With the breaker truck withdrawn, an earthed shutter must cover three live contacts of a 12 kV panel. Datum: centre of the middle contact's mouth.
- Mouths: 130 mm wide, at 0 and ±210 mm. Live tips lie 118 mm behind them; 125 mm of air is the aim.
- The truck's arms, 94 mm thick over their insulating sleeves, enter after the shutter has dropped 128 mm.
- Guide blocks: front faces 4 mm before the mouths, 318 to 352 mm from centre, from 10 mm below to 155 above. M5 threads at ±326, 5 and 55 mm up.
- Two 19 mm rollers, 304 to 315 mm from centre, push the shutter down, 40 N in all (estimate). They start 84 mm before the mouths, their lowest point 66.5 mm below centre, and move back to 54.
- Padlock lug on the front: 298 mm right, 53 up.
- Earth lead: M5 lug.
- 1,500 a year; condensation.

One blank of 2 mm steel makes the cover and both arms for the rollers. It is cut by laser and folded, the padlock lug, a part of its own, is welded on, and then it is powder coated.

The cover reaches 72 mm above and below the contacts' centre, 7 mm past each mouth. After the 128 mm drop its top edge is 56 mm below centre, and the truck's arms reach down to 47, so 9 mm stay clear.

At each side a cheek 24 mm high is folded forward under the roller. It reaches 96 mm before the mouths, 12 beyond the roller's first position. Even if one cheek took all 40 N, it would see 40 × 78 / (2 × 24² / 6) = 16 MPa. The fold would see more, as the cheek twists the 2 mm sheet there: 3 × 40 × 78 / (24 × 2²) = 98 MPa of shear, as bad as 170 MPa of pull. The softest sheet steel may yield at 140, so the blank has to be S235, which yields at 235. The side ears, screwed to the guide blocks, stop 10 mm below centre, which leaves room for the cheeks in the flat blank.

A 5 mm hole in the left ear takes a pressed-in earth stud, and its seat stays unpainted. From the shut cover to the live tips there are 122 mm, 3 short of the aim, so this has to be tested.

The part in CadQuery (millimetres):

```python
"""Lower shutter. The centre of the middle contact's mouth is at (0, 682, 1105); y points into the mouths, z up."""

import cadquery as cq

CLEAR = {5: 5.5}
T = 2
ARM_LOW = 1105
SHUTTER_Y = 676
SHUTTER_HALF = 72
ROD_X = 340
SLIDER_FOOT = -10
SLIDER_SCREWS = (5, 55)
LEVER_X = 316
LOW_TIP = (598, 1048)
ROLLER_D = 19
SHUTTER_STUDS = [(-ROD_X - 1, ARM_LOW + 30)]

track, back, tip = LOW_TIP[1] - ROLLER_D / 2, SHUTTER_Y - 8, LOW_TIP[0] - 12
fold_span = (track - 24, track)

# A plate with a cheek folded forward at each side, on whose edge a lever's roller runs.
face, ear, low, high = LEVER_X - 3, ROD_X + 12, ARM_LOW - SHUTTER_HALF, ARM_LOW + SHUTTER_HALF
edge = face - 2 * T
half = [
    (edge - 40, low),
    (edge - 20, fold_span[0]),
    (edge, fold_span[0]),
    (edge, ARM_LOW + SLIDER_FOOT),
    (ear, ARM_LOW + SLIDER_FOOT),
    (ear, high),
]
plate = (
    cq.Workplane("XZ", origin=(0, SHUTTER_Y, 0))
    .polyline(half + [(-x, z) for x, z in half[::-1]])
    .close()
    .extrude(-T)
    .edges("|Y and (<X or >X)")
    .fillet(3)
)

outer = SHUTTER_Y + T
fold = (
    cq.Workplane("XY", origin=(0, 0, fold_span[0]))
    .moveTo(edge - T, outer)
    .lineTo(edge, outer)
    .tangentArcPoint((face, outer - 2 * T), relative=False)
    .lineTo(face, outer - 20)
    .lineTo(face - T, outer - 20)
    .lineTo(face - T, outer - 2 * T)
    .tangentArcPoint((edge, SHUTTER_Y), relative=False)
    .lineTo(edge - T, SHUTTER_Y)
    .close()
    .extrude(fold_span[1] - fold_span[0])
)

cheek = (
    cq.Workplane("YZ", origin=(face - T, 0, 0))
    .polyline([(back, track), (tip, track), (tip, track - 24), (back, track - 24)])
    .close()
    .extrude(T)
    .edges("|X and <Y")
    .fillet(3)
)

side = fold.union(cheek)

screw_holes = (
    cq.Workplane("XZ", origin=(0, SHUTTER_Y, 0))
    .pushPoints([(x, ARM_LOW + z) for x in (14 - ROD_X, ROD_X - 14) for z in SLIDER_SCREWS])
    .circle(CLEAR[5] / 2)
    .extrude(-T)
)
stud_holes = (
    cq.Workplane("XZ", origin=(0, SHUTTER_Y, 0))
    .pushPoints(SHUTTER_STUDS)
    .circle(5 / 2)
    .extrude(-T)
)

result = plate.union(side).union(side.mirror("YZ")).cut(screw_holes).cut(stud_holes)
```
